Design the collection tube of a centrifugal filter, with a lid that stays attached.

It hangs in a 45° rotor well, 11.0 to 11.6 mm wide, at 14,000 g. Barrel 10.7 to 10.9 at its top, length 39 to 40.6.

The filter is 29.5 long. Heights from its foot:
- foot: flat, 8.9 across, as is the body
- outlets: from 4.6
- collar: 9.3 across, from 24.7 to the top
- collar bore: 7.5, flaring to 7.9 at the rim, with a 7.56 recess at 27.7

The filter must also stand upside down in the tube. At least 5 mm of it stays above the rim. Up to 480 µl of filtrate collects below the outlets.

The lid closes the filter while letting air in, and later closes the tube alone, airtight. Thumb force under 50 N.

The filter presses down with 180 N; the filled whole pulls with 270 N. Use is at 4 to 40 °C. We need 500,000 a year.

The lid must fold over at two heights without coming off, so I mould tube, strap and lid as one piece in medical polypropylene, which makes good living hinges. Three hinges, 0.35 thick and 6 apart, give two links that open out for the filter and loop for the bare tube.

Twelve ribs, with tops 17.3 above the tip, seat the filter either way up and leave 6.4 of it above the rim. They start at 6.8 across, so the 8.9 foot covers 13.1 mm²: 14 MPa at 180 N. The bore is 9.45 there, which lets the 9.3 collar down.

The 10.8 barrel keeps a 0.6 wall, 19.2 mm², or 14 MPa at 270 N. A 12.5 flange hangs on the well.

The small plug's 7.65 nose snaps into the collar's recess, with a vent down the strap's side. The large plug's 9.7 bead seals the 9.6 bore; the vent stops short of it.

The model, in CadQuery:

```python
"""Tube."""

from math import atan2, cos, radians, sin, sqrt, tan
import cadquery as cq

TUBE_L, BARREL_D, BARREL_DRAFT, FLANGE_D, FLANGE_T = 40.4, 10.8, 0.2, 12.5, 1.2
CONE_H, CONE_R, TIP_D, TIP_T, TIP_R = 7, 3, 4, 0.9, 0.7
DIMPLE_D, DIMPLE_H = 1.6, 0.1  # round the gate
BORE_D, FLOOR_D = 9.6, 3.1  # down to the seat the bore runs parallel to the barrel, and takes the collar when the insert stands upside down
LEAD_IN, FLARE = 1, 0.2  # the tube's bell mouth
RIBS, RIB_W, SEAT_Z = 12, 1.2, 17.3
RIB_TIP_D = 6.8  # reaches a millimetre under the insert's foot
EDGE_R, BLEND, DRAFT = 0.3, 0.5, 1
STRAP_W = 4
STRAP_T, STRAP_DROP = 0.8, 1.2
HINGE_T, HINGE_R, HINGE_PITCH = 0.35, 3.5, 6
CAP_X, CAP_T, TAB_REACH, TAB_R = 27, 1.2, 10, 3
STEP_H, BEAD_R, PLUG_H, PLUG_BORE, NOSE_R, ROOT_R = 2.2, 0.6, 2.3, 6.3, 0.5, 0.2
STEP_D, BEAD_D = 9.4, 9.7
PLUG_D, NOSE_D = 7.45, 7.65
VENT_W, VENT_DEPTH = 0.4, 0.1  # lets air in as the sample drains; on the strap's side, which faces the rotor's centre and stays dry
TAPER = tan(radians(DRAFT))
STRAP_Z = TUBE_L - FLANGE_T
CAP_Z = STRAP_Z - STRAP_DROP
NARROWING = (STRAP_Z - CONE_H) * tan(radians(BARREL_DRAFT))
HINGES = [(CAP_X / 2 - HINGE_PITCH, STRAP_Z), (CAP_X / 2, CAP_Z), (CAP_X / 2 + HINGE_PITCH, CAP_Z)]
UNDERSIDE = [HINGES[0], (CAP_X / 2 - HINGE_T, CAP_Z)]  # the strap's slope ends just short of the middle hinge


def make_hollow():
    """The room inside both plugs, down to the cap's disc."""
    depth = STEP_H + PLUG_H
    cone = cq.Solid.makeCone(PLUG_BORE / 2 - depth * TAPER, PLUG_BORE / 2, depth, pnt=cq.Vector(0, 0, CAP_T))
    return cq.Workplane(obj=cone).faces("<Z").edges().fillet(BLEND)


def make_cap():
    """The cap of the tube's moulding, lying on its outer face."""
    top, tab = CAP_T + STEP_H, TAB_REACH - TAB_R
    lean = (FLANGE_D / 2 - TAB_R) / tab
    rise = sqrt(1 - lean**2)
    ax, ay = lean * FLANGE_D / 2, rise * FLANGE_D / 2
    bx, by = tab + lean * TAB_R, rise * TAB_R
    # Disc and thumb tab
    cap = (
        cq.Workplane("XY")
        .moveTo(ax, -ay)
        .lineTo(bx, -by)
        .threePointArc((TAB_REACH, 0), (bx, by))
        .lineTo(ax, ay)
        .threePointArc((-FLANGE_D / 2, 0), (ax, -ay))
        .close()
        .extrude(CAP_T)
        .faces(">Z")
        .edges()
        .fillet(EDGE_R)
    )
    # Large plug with its bead, for the tube, and small plug, for the insert
    bead_x, bead_z = BEAD_D / 2 - BEAD_R, top - BEAD_R
    bead_drop = sqrt(BEAD_R**2 - (STEP_D / 2 - bead_x) ** 2)
    nose_x, nose_z = NOSE_D / 2 - NOSE_R, top + PLUG_H - NOSE_R
    plugs = (
        cq.Workplane("XZ")
        .moveTo(0, CAP_T)
        .lineTo(STEP_D / 2, CAP_T)
        .lineTo(STEP_D / 2, bead_z - bead_drop)
        .threePointArc((BEAD_D / 2, bead_z), (bead_x, top))
        .lineTo(PLUG_D / 2, top)
        .lineTo(NOSE_D / 2, nose_z)
        .threePointArc((nose_x + NOSE_R * sqrt(0.5), nose_z + NOSE_R * sqrt(0.5)), (nose_x, top + PLUG_H))
        .lineTo(0, top + PLUG_H)
        .close()
        .revolve(360, (0, 0, 0), (0, 1, 0))
    )
    cap = cap.union(plugs)
    for radius, z in (STEP_D / 2, CAP_T), (PLUG_D / 2, top):
        cap = (
            cap.edges("%CIRCLE")
            .filter(lambda edge: abs(edge.radius() - radius) < 1e-4 and abs(edge.Center().z - z) < 1e-4)
            .fillet(ROOT_R)
        )
    cap = cap.cut(make_hollow())
    # Vent: down the small plug and across the step, ending above the bead's sealing line
    vent = (
        cq.Workplane("XY")
        .box(STEP_H, VENT_W, 2 * PLUG_H, centered=(False, True, False))
        .translate((VENT_DEPTH - PLUG_D / 2 - STEP_H, 0, top - VENT_DEPTH))
    )
    return cap.cut(vent)


def make_bore():
    """The room inside the tube: bell mouth, barrel and cone, less the ribs that seat the insert."""
    r = BORE_D / 2
    seat_r = r - (STRAP_Z - SEAT_Z) * tan(radians(BARREL_DRAFT))
    flare_r = (FLARE**2 + LEAD_IN**2) / (2 * FLARE)
    half = atan2(FLARE, LEAD_IN)
    bore = (
        cq.Workplane("XZ")
        .moveTo(0, TUBE_L)
        .lineTo(0, TIP_T)
        .lineTo(FLOOR_D / 2, TIP_T)
        .lineTo(seat_r - (SEAT_Z - CONE_H) * TAPER / 2, CONE_H + EDGE_R)
        .lineTo(seat_r, SEAT_Z)
        .lineTo(r, TUBE_L - LEAD_IN)
        .threePointArc(
            (r + flare_r * (1 - cos(half)), TUBE_L - LEAD_IN + flare_r * sin(half)),
            (r + FLARE, TUBE_L),
        )
        .close()
        .revolve(360, (0, 0, 0), (0, 1, 0))
        .faces("<Z")
        .edges()
        .fillet(EDGE_R)
    )
    growth = 2 * SEAT_Z * tan(radians(DRAFT / 2))
    rib = (
        cq.Workplane("XY")
        .slot2D(2 * RIB_W + growth, RIB_W + growth)
        .workplane(offset=SEAT_Z)
        .slot2D(2 * RIB_W, RIB_W)
        .loft(ruled=True)
        .val()
    )
    ribs = (
        cq.Workplane("XY")
        .polarArray(RIB_TIP_D / 2 + RIB_W, 180 / RIBS, 360, RIBS)
        .eachpoint(lambda loc: rib.moved(loc))
    )
    return bore.cut(ribs)


corners = [((TIP_D / 2, 0), TIP_R), ((BARREL_D / 2 - NARROWING, CONE_H), CONE_R), ((BARREL_D / 2, STRAP_Z), EDGE_R),
           ((FLANGE_D / 2, TUBE_L), EDGE_R)]
section = cq.Sketch().polygon(
    [(0, DIMPLE_H), (DIMPLE_D / 2 - DIMPLE_H, DIMPLE_H), (DIMPLE_D / 2, 0), *[at for at, _ in corners[:3]],
     (FLANGE_D / 2, STRAP_Z), (FLANGE_D / 2, TUBE_L), (0, TUBE_L), (0, DIMPLE_H)]
)
for (x, z), radius in corners:
    section = section.reset().vertices(cq.selectors.NearestToPointSelector((x, z, 0))).fillet(radius)
tube = cq.Workplane("XZ").placeSketch(section.reset()).revolve(360, (0, 0, 0), (0, 1, 0))

# Strap: two stiff pads between three living hinges
under = [(BARREL_D / 2, STRAP_Z), *UNDERSIDE, (CAP_X - BARREL_D / 2, CAP_Z)]
strap = (
    cq.Workplane("XZ")
    .polyline(under + [(x, z + STRAP_T) for x, z in reversed(under)])
    .close()
    .extrude(STRAP_W / 2, both=True)
)
for x, z in HINGES:
    strap = strap.cut(
        cq.Workplane("XZ").center(x, z + HINGE_T + HINGE_R).circle(HINGE_R).extrude(STRAP_W, both=True)
    )

result = tube.union(strap).union(make_cap().translate((CAP_X, 0, CAP_Z))).cut(make_bore())
```
